When the hand wraps round a handle, the thumb's first link presses on it with a bare metal edge. We want something there that grips and doesn't mark the object.

The link is a flat plate, 2.5 mm thick. Its inner side face is free for fixing. The palm-side edge of the plate runs from 4.9 mm below the knuckle axis, at 7 mm along the link, to 5.5 mm below at 18.5 mm.

Moving parts set the room. A stop lug at the knuckle reaches 6 mm along the link, and the tip's lever swings back to 19.8 mm. A rod passes 6 mm from the plate's inner face. The piece must survive skin grease and lubricating oil. One per hand, 20 a year.

A grip surface that meets oil suggests nitrile rubber. The shape can stay a plain outline, so it is laser-cut from 5 mm sheet and needs no mould. The laser leaves soot on the cut edge, which would mark the object, so each pad is scrubbed in soapy water until it leaves no trace on a white cloth, and dried before gluing.

The pad is glued flat to the plate's inner face, and the cut edge of the sheet does the gripping. This gives a contact strip 5 mm wide and leaves 1 mm to the rod.

Along the link it runs from 7 to 18.5 mm, 1 mm or more clear of lug and lever. Its lower edge slopes from 6 to 7 mm below the axis, so it stands 1.1 to 1.5 mm proud of the metal and touches first. The upper edge reaches to or above the axis, which gives the glue most of the plate's depth. Corners are rounded to 1.5 mm so they don't start to peel.

The model, in FreeCAD:

```python
"""Thumb pad."""

import FreeCAD as App
import Part
from FreeCAD import Vector

THUMB_PAD, THUMB_PAD_T = ((7, -6), (18.5, -7), (18.5, 0), (7, 1.5)), 5


def slab(corners, low, high, radius=0):
    """Extrudes a polygon between two heights, with all its corners rounded if a radius is given."""
    points = [Vector(x, y, low) for x, y in corners]
    outline = Part.makePolygon(points + points[:1])
    solid = Part.Face(outline).extrude(Vector(0, 0, high - low))
    if radius:
        upright = [e for e in solid.Edges if e.BoundBox.ZLength > (high - low) / 2]
        solid = solid.makeFillet(radius, upright)
    return solid


pad = slab(THUMB_PAD, 0, THUMB_PAD_T, radius=1.5)

result = pad
Part.show(result)
```
